Tugs of up to 20 N on a robot hand's 4 mm lead must not reach its plug, so this part holds a P-clip close behind it. The datum is the top of a 58 mm round adapter, from which a 40 mm collar rises; one of the adapter's M4 screws, at radius 24.5 mm and 330 degrees, may be used, while its neighbour at 270 degrees, with a 7.6 mm head, must stay free. The lead runs outward at 270 degrees, 8 mm above the datum, from a plug 9.5 mm across that ends at radius 34 mm. The clip sits at radius 39 mm; its seat is an upright face parallel to the lead and 3 mm beside it, with an M2 screw 6 mm below the lead's axis. Left hands need the mirror image; 200 pieces a year cover both.

The clip's screw lies 2 mm above the datum. A 4 mm plate puts it exactly at mid thickness, so the same part turned over serves the left hand. I laser cut it from 6061, tap the edge in a jig and anodise it black.

One M4 screw holds it. The inner edge is an arc of 20.1 mm radius that lies against the collar, so the bracket can't turn about that screw. A round cut-out leaves 2 mm clear of the neighbouring screw's head.

An arm 8 mm wide runs out beside the lead to 42 mm, and its edge, 3 mm from the lead's axis, is the clip's seat. There the plate's top stays at least 0.3 mm under the plug. Beside the cut-out the arm narrows to 5.7 mm, and a 20 N pull along the hand bends it there with 20 x 12 / 15.3 = 16 MPa. The M2 thread is blind, as the arm is wider than the screw needs.

The model, in build123d:

```python
"""Lead bracket. It carries the clip behind the hand's plug. One of the adapter's M4 screws holds it, and the adapter's collar keeps it from turning; turned over, it serves the left hand."""

import math
from types import SimpleNamespace as Sizes
from build123d import *

PITCH = {2: 0.4, 2.5: 0.45, 3: 0.5, 4: 0.7, 5: 0.8, 6: 1, 8: 1, 12: 1.75}    # M8 is the fine thread of sensor sockets
CLEAR = {2: 2.4, 2.5: 2.9, 3: 3.4, 4: 4.5, 5: 5.5, 6: 6.6, 12: 13}
BUTTON_HEAD = {2.5: (4.7, 1.4, 1.5), 3: (5.7, 1.65, 2), 4: (7.6, 2.2, 2.5), 6: (10.5, 3.3, 4)}                  # ISO 7380: head, height, key
TOOL_CIRCLE = 49
ADAPTER = Sizes(d=58, t=8, neck=40, to=21, bore=32, hole=20, slot=10, z=16, angles=(0, 135, 225), spare=170)    # z: from its underside, of the lead's axis and of the screws that hold the hand in it; angles: of those screws; spare: degrees to a tapped hole in its rim
HAND_LEAD = 4
LEAD_CLIP = Sizes(wall=1, width=6, tab=2, ear=3)    # it squeezes its lead's jacket, so that no pull reaches the plug
LEAD_BRACKET = Sizes(t=4, width=8, clip=39, angles=(-78, -14))    # clip: from the axis


def chamfered(points):
    """A polygon's corners; one with a third number is cut off by that much."""
    out = []
    for before, p, after in zip([points[-1], *points], points, [*points[1:], points[0]]):
        for q in (before, after) if len(p) > 2 else (None,):
            t = p[2] / math.dist(p[:2], q[:2]) if q else 0
            out.append((p[0] + t * (q[0] - p[0]), p[1] + t * (q[1] - p[1])) if q else p)
    return out


def section(points):
    """The sketch through (r, z) or (x, z) points."""
    return Face(Wire.make_polygon([(r, 0, z) for r, z in chamfered(points)]))


def polar(r, degrees, z=0.0):
    return (r * math.cos(math.radians(degrees)), r * math.sin(math.radians(degrees)), z)


def spaced(count, first=0.0):
    return [first + 360 * k / count for k in range(count)]


def facing(at, way):
    """A place whose z looks along way."""
    return Location(Plane(at, z_dir=way))


def bolt_circle(d, count, z, way=1, first=0.0):
    return [facing(polar(d / 2, a, z), (0, 0, way)) for a in spaced(count, first)]


def drilled(places, d, depth, sink=0.0, ream=False):
    """Holes, each from its place along that place's -z; depth is that of the full diameter, and a reamed one is drilled 1 deeper."""
    return [Sizes(place=p, d=d, depth=depth, tap=0, thread=0, sink=sink, ream=ream) for p in places]


def tapped(places, size, thread, through=False, pitches=3):
    run_out = (2 if through else pitches) * PITCH[size]
    return [Sizes(place=p, d=round((size - PITCH[size]) * 20) / 20, depth=thread + run_out, tap=size, thread=thread + run_out * through, sink=0, ream=False) for p in places]


def cutters(holes):
    """What the drills, taps and countersinks take away."""
    solids = []
    for h in holes:
        mouth = [(h.tap / 2, 0.3), (h.tap / 2, -h.thread)] if h.tap else [(h.sink / 2 + 1, 1), (h.d / 2, (h.d - h.sink) / 2)] if h.sink else [(h.d / 2, 0.3)]
        floor = [(h.d / 2, -h.thread)] * (0 < h.thread < h.depth) + [(h.d / 2, -h.depth - h.ream), (0, -h.depth - h.ream - 0.3 * h.d)]
        solids.append(h.place * Solid.revolve(section([(0, mouth[0][1]), *mouth, *floor]), 360, Axis.Z))
    return solids


def take(solids):
    """Cuts them from the piece that is being built."""
    add(solids, clean=False, mode=Mode.SUBTRACT)


def tool_screws(z):
    return bolt_circle(TOOL_CIRCLE, 6, z, first=30)


def clip_place(d, eye, along, off):
    """The seat of the screw of a clip whose lead passes eye, heading along; off points away from the seat."""
    r = d / 2 + LEAD_CLIP.wall
    return Location(Plane(eye, x_dir=Vector(along).cross(Vector(off)), z_dir=off)) * Pos(-r - LEAD_CLIP.ear, 0, -r)


HAND_CLIP = clip_place(HAND_LEAD, (0, -LEAD_BRACKET.clip, ADAPTER.z), (0, 1, 0), (-1, 0, 0))


def lead_bracket_sketch():
    b, beside = LEAD_BRACKET, tool_screws(0)[4].position
    with BuildSketch() as bracket:
        Polygon((0, 0), *(polar(ADAPTER.d, a) for a in b.angles), align=None)
        Circle(ADAPTER.d / 2, mode=Mode.INTERSECT)
        with Locations((HAND_CLIP.position.X, -TOOL_CIRCLE / 2)):
            Rectangle(b.width, b.clip + (LEAD_CLIP.width - TOOL_CIRCLE) / 2, align=(Align.MIN, Align.MAX))
        Circle(ADAPTER.neck / 2 + 0.1, mode=Mode.SUBTRACT)
        with Locations(beside):
            Circle(BUTTON_HEAD[4][0] / 2 + 2, mode=Mode.SUBTRACT)
        fillet(bracket.vertices(), 0.5)
    return bracket.sketch


def lead_bracket_holes():
    return drilled(tool_screws(LEAD_BRACKET.t)[5:], CLEAR[4], LEAD_BRACKET.t) + tapped([Pos(0, 0, -ADAPTER.t) * HAND_CLIP], 2, 4.6)


sketch = lead_bracket_sketch()
thickness = LEAD_BRACKET.t
holes = lead_bracket_holes()

with BuildPart() as piece:
    extrude(sketch, thickness, dir=(0, 0, 1))
    if holes:
        take(cutters(holes))

result = piece.part
```
